Four C cells (24.9 to 26.2 mm across, 50 mm long) slide out of a flush actuator on this tray. They lie in two opposed rows of two. Datum: midway between the rows, 14.2 mm from each axis, at the cells' inner ends; y toward the wall, z outward.

- Two contact springs, 5.5 mm across, press on the cells at z 0 with 5.5 N each, from a block that ends at -7.
- A 0.5 mm bronze bridge joins the rows: tabs 8 mm wide from z 101.2, and an upright bar with its back at y -5.3 and its fixing at x 0, z 105.9.
- An ABS cap is joined to the tray at z 109; its screw is at y -13.3.
- Housing rails stand 15 mm from the row axes at sides and back, and at y -8 in front.
- The way out is 58.2 mm wide, y -15.8 to 14.9. The boss for the cap's screw, 8.6 mm across, stands in it and reaches back to y -9.

Cells must not drop out when it is drawn, and must change by hand. 40,000 a year, no slides.

ABS is springy enough for snap hooks and welds to the ABS cap. Two open troughs of 13.3 mm radius with 1.2 mm walls hold the rows.

Each cell snaps past two hooks that leave a 23.6 mm gap, so even the thinnest cell is held. Slits free the wall round each cell as a flap, which gives the 2.6 mm that the thickest one needs. Windows behind the hooks let the mould's steel form them from the back, without slides.

Flats on the troughs run on the rails, and the foot is chamfered to find its way in. Notches in the foot let the contact springs through to the cells.

The contacts take a cell either way round. A single reversed cell is charged by the other three, and can leak or burst. So + and - signs, 4 mm across and 0.3 mm deep, are sunk into the trough floors at the ends of each cell: plus ends inward in the row at x -14.2, outward in the row at x 14.2. They face the open front, so they need no slides, and they leave 0.9 mm of wall. They show the right way round, but can't stop a cell that is put in wrong.

Above the bridge's shelf a stem, 44 mm wide, carries the cap. It has three walls and a 2 mm middle web. The cap's screw stands in front of the stem, so the web stiffens the cap close behind it and helps to hold its rear edge. It cannot pull the cap down, for the contact springs push the tray outward with 11 N.

CAD program (CadQuery, mm):

```python
"""Battery tray. x and y are as in the brief; z = 0 lies 34 mm (CELL_Z) inward of the brief's datum, the cells' inner ends."""

from math import radians, sqrt, tan
import cadquery as cq

TOP_Z = 146
CAP_Z = 143
CELL_D = 26.2
CELL_L = 50
CELL_X = 14.2
CELL_Z = 34
TROUGH_R, TRAY_WALL, TRAY_END, TRAY_Z, TRAY_FRONT, TRAY_LEAD = 13.3, 1.2, 1.5, 31, 7.5, 1
HOOK_L, HOOK_Y, HOOK_END, HOOK_Z = 4.5, 8.3, 11.3, [CELL_Z + k * CELL_L for k in (0.2, 0.8, 1.2, 1.8)]
HOOK_GAP, FLAP_X, FLAP_W, RUNNER_W = 23.6, 9, 14, 5
SLIT_W, SLIT_Z = 1.3, [CELL_Z + 2, CELL_Z + CELL_L, CELL_Z + 2 * CELL_L - 2]  # slits free a springy flap round each cell
STEM_W = 44
STEM_BACK = 10
STEM_WEB = 2
BRIDGE_T = 0.5
BRIDGE_R = 1.5
BRIDGE_Y = -5.3
BRIDGE_TAB = 8
BRIDGE_SCREW = 4.7
DIMPLE_H = 1.2
SIGN_W, SIGN_T, SIGN_DEPTH, SIGN_END = 4, 0.8, 0.3, 5  # polarity signs, centred 5 from the ends of each cell: clear of slits and windows
CELL_TOP = CELL_Z + 2 * CELL_L
BRIDGE_Z = CELL_TOP + DIMPLE_H
DRAFT = 0.6


def cones(places, d, z0, z1, draft=0.5):
    """Round bosses or core pins that face the front, d across at z0 and narrowing toward z1."""
    return cq.Workplane("XZ", origin=(0, -z0, 0)).pushPoints(places).circle(d / 2).extrude(z1 - z0, taper=draft)


def slab(width, z0, z1, y0, y1):
    """A block that narrows from y0 toward y1."""
    return cq.Workplane("XZ", origin=(0, y0, (z0 + z1) / 2)).rect(width, z1 - z0).extrude(y0 - y1, taper=DRAFT)


def copies(tool, places):
    """The tool, repeated at each place."""
    return cq.Workplane().pushPoints(places).eachpoint(lambda loc: tool.val().moved(loc))


def cell_prisms(r):
    """Upright prisms round both rows of cells: a half circle with a flat at its back, and a front that flares a little."""
    x, mid = RUNNER_W / 2, r * sqrt(0.5)
    y = sqrt(r**2 - x**2)
    prism = (
        cq.Workplane()
        .moveTo(r + 0.075, -TRAY_FRONT)
        .lineTo(r, 0)
        .threePointArc((mid, mid), (x, y))
        .lineTo(x, r)
        .lineTo(-x, r)
        .lineTo(-x, y)
        .threePointArc((-mid, mid), (-r, 0))
        .lineTo(-r - 0.075, -TRAY_FRONT)
        .close()
        .extrude(TOP_Z)
    )
    return prism.translate((-CELL_X, 0, 0)).union(prism.translate((CELL_X, 0, 0)))


def tray_slits(start):
    """Slits from the back of each trough round to its edge: the part between y = start and the axes of the cells."""
    spread = 2 * abs(start) * tan(radians(DRAFT))
    height = SLIT_W + spread
    slit = slab(FLAP_W + spread, -height / 2, height / 2, start, 0)
    return copies(slit, [(side * (CELL_X + FLAP_X), 0, z) for side in (-1, 1) for z in SLIT_Z])


outside, shelf = TROUGH_R + TRAY_WALL, BRIDGE_Z + BRIDGE_T
rows = [(-CELL_X, 0, 0), (CELL_X, 0, 0)]
screw = [(0, BRIDGE_Z + BRIDGE_SCREW)]

troughs = cell_prisms(TROUGH_R).intersect(slab(70, TRAY_Z + TRAY_END, shelf + 0.1, -TRAY_FRONT, outside))

tray = (
    cell_prisms(outside)  # with flats that run on the rails
    .union(cq.Workplane().box(CELL_X, 5.5, TOP_Z, centered=(True, False, False)))
    .intersect(slab(70, TRAY_Z, shelf + TRAY_END + 0.2, 0, outside))
    .union(slab(2 * (CELL_X + outside), TRAY_Z, shelf + TRAY_END + 0.2, 0, -TRAY_FRONT))
)
for end in -TRAY_FRONT, STEM_BACK:  # stem that carries the cap
    tray = tray.union(slab(STEM_W, shelf + 0.5, CAP_Z, 0, end))
web = slab(STEM_WEB, shelf, TOP_Z, STEM_BACK, BRIDGE_Y)  # welded to the cap behind its screw, it stiffens the cap toward its rear edge
tray = tray.cut(slab(STEM_W - 3, shelf + TRAY_END, TOP_Z, -TRAY_FRONT, STEM_BACK - 1.5).cut(web))
tray = tray.cut(troughs)

# boss for the bridge contact
tray = tray.union(cones(screw, 5.8, 1 - STEM_BACK, -BRIDGE_Y)).cut(cones(screw, 1.8, -BRIDGE_Y, -2.5))

# notches for its tabs
tray = tray.cut(copies(slab(BRIDGE_TAB + 1, shelf - 1, shelf + 3, -TRAY_FRONT, BRIDGE_Y + BRIDGE_R), rows))

# openings in the back of the tray: behind the hooks, and under the screw boss
window = slab(FLAP_W + 0.3, -HOOK_L / 2 - 0.2, HOOK_L / 2 + 0.2, outside, 0)
tray = tray.cut(copies(window, [(side * (CELL_X + FLAP_X), 0, z) for side in (-1, 1) for z in HOOK_Z]))
tray = tray.cut(cones(screw, 2.8, -STEM_BACK, -3.7))
tray = tray.cut(tray_slits(outside)).cut(tray_slits(-TRAY_FRONT))

# chamfer round the foot
lead = cq.Sketch().rect(2 * (CELL_X + outside - TRAY_LEAD), 4 * outside).vertices().fillet(outside - TRAY_LEAD)
foot = cq.Workplane(origin=(0, -2 * outside, TRAY_Z)).placeSketch(lead)
tray = tray.intersect(foot.extrude(TOP_Z, taper=-40).translate((0, outside - TRAY_LEAD, 0)))

# recess in the front of the foot, and notches for the contact springs
tray = tray.cut(foot.extrude(TRAY_END + 0.2))
notch_l = TRAY_FRONT + 4.5
notch_top = 5 - notch_l / tan(radians(86))
notch = (
    cq.Workplane(origin=(0, -TRAY_FRONT, TRAY_Z))
    .polyline([(-5, 0), (5, 0), (notch_top, notch_l), (-notch_top, notch_l)])
    .close()
    .extrude(TRAY_END + 0.2)
)
tray = tray.cut(copies(notch, rows))

# + and - signs in the trough floors: plus ends inward in the row at -x, outward in the row at +x
inner, outer = [[CELL_Z + k * CELL_L + z for k in (0, 1)] for z in (SIGN_END, CELL_L - SIGN_END)]
plus = [(-CELL_X, 0, z) for z in inner] + [(CELL_X, 0, z) for z in outer]
minus = [(CELL_X, 0, z) for z in inner] + [(-CELL_X, 0, z) for z in outer]
sunk = TROUGH_R - 1, TROUGH_R + SIGN_DEPTH
tray = tray.cut(copies(slab(SIGN_W, -SIGN_T / 2, SIGN_T / 2, *sunk), plus + minus))
tray = tray.cut(copies(slab(SIGN_T, -SIGN_W / 2, SIGN_W / 2, *sunk), plus))

# hooks that the cells snap past
tip, back = HOOK_GAP - TROUGH_R, outside - 0.2
hook = (
    cq.Workplane()
    .polyline([(back, 0), (tip, 0), (tip, -HOOK_Y), (TROUGH_R, -HOOK_END), (back - 0.2, -HOOK_END)])
    .close()
    .extrude(TOP_Z)
    .cut(cq.Workplane().circle(CELL_D / 2).extrude(TOP_Z))
    .translate((CELL_X, 0, 0))
)
bar = hook.union(hook.mirror("YZ", (0, 0, 0)))
for z in HOOK_Z:
    tray = tray.union(bar.intersect(slab(70, z - HOOK_L / 2, z + HOOK_L / 2, 0, -outside)))

result = tray
```
